Our quadcopter's propellers must come off with simple hand tools, yet never slip on a plain 2.99 mm motor shaft. This part grips the shaft and carries the propeller. Peak torque is 0.105 N m.

Zero is the propeller's seat, on top of a loose driver ring. The ring reaches down to -4.5 mm. Its bore is conical, 10° a side, from 6.59 mm at the bottom to 5.35 mm at -1 mm, and straight above that. The motor's hub ends at -5.5 mm, and the shaft's tip is at +4.55 mm. The propeller hub has a 5.1 mm bore and is 6.5 mm high. Above it a nut with an M5 x 0.8 right-hand thread pulls everything together; its thread ends at 15 mm, and a 4.2 mm bore goes on to 16.8 mm.

This version is for the anticlockwise rotors: 8,000 a year.

A slit cone lets one nut do both jobs: pulling the part up into the driver closes it on the shaft while the propeller is clamped.

It is turned in 7075-T6, a strong aluminium, because the bored stem has a wall of only 1 mm. The cone matches the driver's 10° and runs from 6.76 to 5 mm over 5 mm. It starts 0.5 mm below the driver and 0.5 mm above the motor hub, so there is room to draw up. Closing the 0.01 mm play on the shaft takes only about 0.03 mm of travel.

One 0.5 mm slit, 8 mm long, splits the gripping end in two. The 3 mm bore is 10.2 mm deep and stops short of the thread, which therefore has a solid core.

Torque asks for 105/1.5 = 70 N at the shaft's surface. With friction of 0.15 that means a pull of about 160 N, easy for M5. The nut engages 7 mm of thread.

CAD program (OpenSCAD, mm):

```openscad
// Collet. Z = 0 is its wide lower end, 5 mm below the propeller's seat.

$fn = 96;

LEAD_IN = 0.3;
COLLET_L = 18.5;
STEM_D = 5;
CONE_L = 5;
CONE_ANGLE = 10;
COLLET_BORE = 3;
COLLET_BORE_L = 10.2;
SLIT_W = 0.5;
SLIT_L = 8;
CONE_D = STEM_D + 2 * CONE_L * tan(CONE_ANGLE);
eps = 0.01;

r = STEM_D / 2;
c = 0.5;

module collet() {
    difference() {
        rotate_extrude()
            polygon([
                [0, COLLET_BORE_L],
                [COLLET_BORE / 2, COLLET_BORE_L],
                [COLLET_BORE / 2, LEAD_IN],
                [COLLET_BORE / 2 + LEAD_IN, 0],
                [CONE_D / 2, 0],
                [r, CONE_L],
                [r, COLLET_L - c],
                [r - c, COLLET_L],
                [0, COLLET_L]
            ]);
        translate([-SLIT_W / 2, -CONE_D, -eps])
            cube([SLIT_W, 2 * CONE_D, SLIT_L + eps]);
    }
}

collet();
```
